- A free-standing post on a machine table. It holds a wire tensioner and, above it, a wire guide.
- Datum: table top, on the post's axis.
- Both devices sit in clamps 14 mm high, bored 10.1 mm and fixed by an M4 set screw. Their middles are 271 and 322 mm up. The setter slides and turns them.
- The table is 12 mm thick and has a 5.5 mm hole for an M5 × 25 screw from below.
- Air tubes are tied to the post between 170 and 260 mm.
- Load: wire pull of up to 3.6 N sideways at the upper guide. The guide should move less than 0.5 mm.
- Indoor air, often touched by hand.
- 60 a year.

The clamps ask for a smooth 10 mm rod, so what is left to settle is stiffness, length and foot.

Under 3.6 N at 322 mm a steel rod bends by 3.6 × 322³ / (3 × 210,000 × 491) = 0.4 mm, inside the limit of 0.5. Aluminium would bend three times as far and miss it. I use C45 bright bar. It comes to size, so the outside needs no machining below its top rim, and the set screws bite it less than soft steel.

The bar is sawn 1 mm over and faced at the foot to 329 mm, which ends flush with the top of the upper clamp at 322 + 7 mm. The bar is then turned round for a 0.5 mm chamfer on its top rim. Left sharp, the rim could cut hands that reach there, and would catch in the clamps as they slide on with only 0.1 mm of play.

Its foot is drilled and tapped M5, 14.5 mm deep. The screw reaches 13 mm in, so it clamps before it meets the thread's end. The faced end stands directly on the table, without a flange, so it must be square to the bar: 0.1 mm out across its 10 mm would lean the post by 3 mm at the upper guide. Nickel plating keeps a handled post from rusting.

CAD program (build123d, mm):

```python
"""Tension post."""

import math
from dataclasses import dataclass, replace
from functools import cache
from build123d import *

Z = Vector(0, 0, 1)
CUT = Mode.SUBTRACT
ON_BASE = (Align.CENTER, Align.CENTER, Align.MIN)
PITCH = {2.5: 0.45, 3: 0.5, 4: 0.7, 5: 0.8, 6: 1, 8: 1.25, 12: 1.75}


def frame(origin, z=Z, x=None, y=None):
    """A place, from its origin, its z axis and, if it matters, its x or y axis."""
    return Plane(origin, x_dir=x or (y.cross(z) if y else None), z_dir=z).location


def turned_by(place, way):
    return (Location(place.position).inverse() * place * Pos(way)).position


@dataclass(frozen=True)
class Screws:
    """Like screws of one joint. Their heads bear at seats and face way; grip is what they clamp, sunk their counterbore."""

    d: float
    length: float
    grip: float
    way: Vector
    seats: list
    sunk: float = 0
    kind: str = "Screw"

    @property
    def name(self):
        return f"{self.kind} M{self.d:g}x{self.length:g}"

    @property
    def places(self):
        return [frame(seat, self.way) for seat in self.seats]

    def at(self, station, seen_from=Location()):
        """The same screws, moved from their own station into the coordinates of another."""
        move = seen_from.inverse() * station
        return replace(self, way=turned_by(move, self.way), seats=[(move * Pos(seat)).position for seat in self.seats])


TABLE_Z = 850
SKIN_T, PLATE_T = 2, 10  # polished stainless on an aluminium plate
TABLE_T = SKIN_T + PLATE_T
TOP = Pos(0, 0, TABLE_Z)


def from_below(d, length, seats):
    """Screws that come up through the table."""
    return Screws(d, length, TABLE_T, -Z, [(x, y, -TABLE_T) for x, y in seats])


ROD_D, ROD_SCREW = 10, from_below(5, 25, [(0, 0)])
ROD_CHAMFER = 0.5  # on the top rim, for hands and to lead the clamps on
ROD_CLAMP_HOLE = 16
BOWL_Z = 172
BOWL_R = 102
BOWL = TOP * Pos(385, 180, BOWL_Z)
BOWL_FOOT = BOWL * Pos(0, 0, -BOWL_Z)
SENSOR_REACH = 15
SENSOR_GAP = 1
SENSOR_POST = BOWL_FOOT * Rot(0, 0, 193) * Pos(BOWL_R + SENSOR_GAP + SENSOR_REACH, ROD_CLAMP_HOLE, 0) * Rot(0, 0, -90)
RODS = {"Tension post": (TOP * Pos(-80, -220, 0), 329), "Sensor post": (SENSOR_POST, 193), "Hose stay": (TOP * Pos(286, -108, 0), 84)}


def outline(plane, corners):
    """A sketch through corners (u, v), or (u, v, radius) where one is rounded."""
    with BuildSketch(plane) as sketch:
        Polygon(*[corner[:2] for corner in corners], align=None)
        for u, v, *radius in corners:
            if radius:
                fillet(sketch.vertices().sort_by_distance((u, v, 0))[0], radius[0])
    return sketch.sketch


def half_section(corners):
    """The sketch of a round piece, as (radius, z), to be revolved about z."""
    return outline(Plane.XZ, corners)


@cache
def cutter(*corners):
    with BuildPart() as tool:
        revolve(half_section(corners))
    return tool.part


def sink(places, *corners):
    with Locations(*places):
        add(cutter(*corners), mode=CUT)


def thread_depth(s):
    return math.ceil(2 * (s.length - s.grip + 1.5 * PITCH[s.d])) / 2


def tap(*joints, through=0):
    """Tapped holes for the screws: through so thick a wall, or blind, with the drill three pitches deeper."""
    for s in joints:
        r, core, end = s.d / 2, round(s.d - PITCH[s.d], 2) / 2, -s.grip - (through or thread_depth(s))
        floor = end - 3 * PITCH[s.d]
        foot = [(0, end)] if through else [(0, floor - core * math.tan(math.radians(31))), (core, floor), (core, end)]
        sink(s.places, *foot, (r, end), (r, -s.grip), (0, -s.grip))


def standing_rod(name):
    with BuildPart() as rod:
        Cylinder(ROD_D / 2, RODS[name][1], align=ON_BASE)
        chamfer(rod.faces().sort_by(Axis.Z)[-1].edges(), ROD_CHAMFER)
        tap(ROD_SCREW)
    return rod.part


@cache
def make_tension_post():
    return standing_rod("Tension post")


result = make_tension_post()
```
